A gantry's end cover needs its outer wall. Cables, hoses and a bracket come out through it, and a fitter must be able to lift the cover off without unplugging anything.

With y from the beam's front face and heights from the floor:
- The wall closes a folded wrap of 2 mm sheet, to which it is welded. Outside, the wrap runs from y = -65 to 500. It is 1125 high as far as y = 215 and 992 behind that, with outer corners of R12.
- The base plate's underside, 677 high, is the lowest that the wall may reach.
- Bracket: y = 225 to 285, 760 to 766 high.
- Bundle of cables and hoses: 42 in diameter, centred on y = 248, 815 high.

The gantry moves at 64 m/min in a dusty hall. 200 walls a year.

Lifting the cover over fixed cables rules out a closed hole, so the opening is a slot from the lower edge upward. It is 88 mm wide, from y = 204 to 292, and ends 855 mm above the floor. That leaves 7 mm beside the bracket on its tighter side and 19 mm above the bundle. The slot's upper corners have R25. Its lower ones are square and pass 23 mm beside the bundle as the cover lifts off, so every cut edge is broken by 0.2 to 0.5 mm before the cover is painted.

The rest of the outline follows the wrap, with its step and its R12 corners, so that the weld runs along a flush edge. The wall ends level with the base plate's underside at 677 mm.

It is a flat blank of 2 mm DC01, the wrap's own gauge, which keeps the weld even. The laser cuts outline and slot in one go, and nothing is folded.

CAD program (CadQuery, mm):

```python
"""Right cover side."""

import cadquery as cq

BLOCK = {15: (28, 4.3, 34, 61.4, 39.4, 26, 26, 4, 5), 20: (30, 4.6, 44, 77.5, 50.5, 36, 32, 5, 6), 30: (45, 6, 60, 97.4, 70, 40, 40, 8, 10)}
SKIN = 2
RAIL_Z = 632
COVER_Y = (-65, 215, 500)
COVER_Z = (826, 992, 1125)
COVER_R = 12
SHOE_Z = RAIL_Z + BLOCK[30][0]
LOOM_GATE = (248, 815)


def cover_profile(bottom):
    (front, step, rear), (_, low, top) = COVER_Y, COVER_Z
    return [(rear, bottom), (rear, low), (step, low), (step, top), (front, top), (front, bottom)]


slot = True

plate = (
    cq.Workplane("YZ")
    .polyline(cover_profile(SHOE_Z))
    .close()
    .extrude(SKIN / 2, both=True)
    .edges("|X")
    .edges(cq.selectors.NearestToPointSelector((0, COVER_Y[1], COVER_Z[1])))
    .fillet(SKIN)
    .edges("|X and (>Z or >Y) and (not <Z)")
    .fillet(COVER_R)
)

if slot:  # it lifts off over the cables and the bracket
    slot_top = LOOM_GATE[1] + 40
    opening = (
        cq.Workplane("YZ")
        .center(LOOM_GATE[0], (RAIL_Z + slot_top) / 2)
        .rect(88, slot_top - RAIL_Z)
        .extrude(SKIN, both=True)
        .edges("|X")
        .fillet(25)
    )
    plate = plate.cut(opening)

result = plate
```
